The turning face of a 56 mm geared robot actuator: it passes torque from the gear set's carrier to the next link. Depths are from the face that the link sits on.

- Link: spigot of 20 diameter, 1.5 high; six M3 screws on a 27 circle, at 30° and every 60°; up to three 3 mm dowels on the same circle, at 0°, 120° and 240°.
- Shaft seal: bore 35, lip between depths 1 and 5.
- Crossed-roller bearing: inner ring 30 bore, 5 wide, from depth 7, to be clamped endways.
- Carrier: shoulder against the inner ring at depth 12, pilot of 24.96 up to depth 10.3. In its face are three M3 threads on a 12 circle (0°, 120°, 240°) and three 4 mm m6 pins, 4 long, on an 18 circle (60°, 180°, 300°).
- Torque: 60 N m at peak, reversing without play.
- 2,400 a year.

Reversing torque without play means that pins must carry it, and screws only clamp. The three 4 mm pins sit in holes reamed 3.99. At 60 N m each takes 60 / (3 x 0.009) = 2.2 kN, which is 142 MPa on 3.9 of length. As this load keeps reversing, I take 7075 for its margin. On the link's side three dowels take 1.5 kN each, 110 MPa on 4.5 of depth.

It is turned from bar, then drilled and reamed on the mill. The 35 diameter is hard-coated for the seal's lip. Behind it a shoulder and a 30 spigot take the bearing. The spigot ends 0.1 short of the carrier's shoulder and the back leaves 0.1 over the carrier's pilot, so the three screws clamp the inner ring and nothing else.

Those screws' heads are sunk below the 20 bore that receives the link, with 4 mm of metal under them. The link's threads are 5.3 deep, so that even their core holes end before the bearing's shoulder.

CAD program (OpenSCAD, mm):

```openscad
// Output flange. The link sits on the face at z = 1, where the brief's depths start; z = 0 is the front face of the actuator's housing, and LIP, GEAR_TOP, CARRIER_TOP, CARRIER_SEAT and OUT_BACK run down from it.

$fn = 96;

eps = 0.01;
CLEAR = 3.4;  // M3
CAP_HEAD = 5.5;
LEAD_IN = 0.4;
DOWEL_TIGHT = 2.98;
OUT_R = 13.5;
LIP = 6;
CROSS_BORE = 30;
CROSS_W = 5;
PAIR_BORE = 25;
GEAR_TOP = LIP + CROSS_W;
CARRIER_TOP = 9.3;
CARRIER_SEAT = 5.2;
CARRIER_SCREW_R = 6;
DRIVE_PIN_R = 9;
DRIVE_PIN = 4;
OUT_D = 35;
OUT_PROUD = 1;
OUT_BACK = CARRIER_TOP - 0.1;
PILOT_D = 20;
DRIVE_PIN_HOLE = DRIVE_PIN - 0.01;  // a light press on the bought carrier's pins, which carry the reversing torque without play; three screws clamp the joint
PILOT_FREE = 0.2;  // where three pins centre a link or a carrier, its spigot only leads it on

function polar(r, angles) = [for (a = angles) [r * cos(a), r * sin(a)]];

OUT_HOLES = polar(OUT_R, [30:60:330]);
OUT_DOWELS = polar(OUT_R, [0, 120, 240]);
CARRIER_SCREWS = polar(CARRIER_SCREW_R, [0, 120, 240]);
DRIVE_PINS = polar(DRIVE_PIN_R, [60, 180, 300]);

// Places on a face that looks down.
module under(z, points) {
    for (p = points) translate([p[0], p[1], z]) rotate([180, 0, 0]) children();
}

// Places on a face that looks up.
module over(z, points) {
    for (p = points) translate([p[0], p[1], z]) children();
}

module hole(d, depth) {
    translate([0, 0, -depth]) cylinder(d = d, h = depth + eps);
}

// A blind fit, with its drilled hole a little deeper.
module reamed(d, depth) {
    hole(d, depth);
    hole(round((d - 0.2) * 10) / 10, depth + 0.6);
}

module counterbored(sink, depth) {
    hole(CLEAR, depth);
    hole(CAP_HEAD + 0.5, sink);
}

// Revolves (diameter, z) points about z.
module turned(outline) {
    rotate_extrude() polygon([for (p = outline) [p[0] / 2, p[1]]]);
}

// Its spigot runs through the single bearing and takes the carrier's pilot.
function output_outline() =
    let (c = LEAD_IN, back = -OUT_BACK, end = 0.1 - GEAR_TOP, bore = PAIR_BORE + PILOT_FREE) [
        [0, OUT_PROUD - 2],
        [PILOT_D, OUT_PROUD - 2],
        [PILOT_D, OUT_PROUD - c],
        [PILOT_D + 2 * c, OUT_PROUD],
        [OUT_D - 2 * c, OUT_PROUD],
        [OUT_D, OUT_PROUD - c],
        [OUT_D, c - LIP],
        [OUT_D - 2 * c, -LIP],
        [CROSS_BORE, -LIP],
        [CROSS_BORE, end + c],
        [CROSS_BORE - 2 * c, end],
        [bore + 2 * c, end],
        [bore, end + c],
        [bore, back],
        [0, back]
    ];

difference() {
    turned(output_outline());
    over(OUT_PROUD, OUT_HOLES) {
        hole(3, 5.3);
        hole(2.5, 6.1);
    }
    over(OUT_PROUD, OUT_DOWELS) reamed(DOWEL_TIGHT, 4.5);
    over(OUT_PROUD - 2, CARRIER_SCREWS) counterbored(OUT_PROUD - 2 + CARRIER_SEAT, 9);
    under(-OUT_BACK, DRIVE_PINS) reamed(DRIVE_PIN_HOLE, 4.2);
}
```
